Four identical elastic rings, 4,000 a year, stop the two pistons of a pneumatic cylinder at both ends of the stroke, with no air cushion to help. Each must hold itself in a round seat 26 mm across and 2 mm deep, with an undercut 27 mm across over the 1.3 mm next to the floor, and meet the flat moving face 3 mm above that floor; at the front a 16 mm rod passes through it. A ring absorbs up to 0.6 J and 2 kN at a blow, must never let metal meet metal, and must let air in under a piston that rests on it.

Only 1 mm of the ring stands above its seat, so the whole blow has to be absorbed in less than that. A ring of TPU of 90 Shore A, 25.8 mm outside, 19 mm inside and 3 mm thick, is squeezed by about 0.6 mm under 2 kN, at some 9 MPa. That leaves 0.4 mm before metal touches.

The bore clears the rod by 1.5 mm a side, which gives the ring room to bulge inward.

A bead at the base, 26.8 mm across and 1.1 mm high, snaps 0.4 mm under the lip of the seat. No glue or screw is needed, and a worn ring can be pried out.

Four radial notches, 2 mm wide and 0.6 mm deep, cross the top face. Through them air reaches the middle of a resting piston, so the whole face pushes at the start.

The ring is injection moulded, and its flat back lets a plain plate close the mould.

The model, in CadQuery:

```python
"""Bumper."""

import cadquery as cq

bumper_d = 26
bumper_bore = 19
bumper_t = 3
undercut_d, undercut_w, snap_play = 27, 1.3, 0.2  # the bumper's bead snaps 0.4 under the lip of its seat
bumper_vent_w, bumper_vent_depth = 2, 0.6

bumper = (
    cq.Workplane("XY")
    .circle((bumper_d - snap_play) / 2)
    .extrude(bumper_t)
    .union(cq.Workplane("XY").circle((undercut_d - snap_play) / 2).extrude(undercut_w - snap_play))
    .faces(">Z")
    .workplane(origin=(0, 0, 0))
    .hole(bumper_bore)
    .faces(">Z")
    .workplane(origin=(0, 0, 0))
    .polarArray(bumper_bore / 2, 0, 360, 4)  # let the air in under a piston at rest
    .rect(bumper_d / 2, bumper_vent_w)
    .cutBlind(-bumper_vent_depth)
)

result = bumper
```
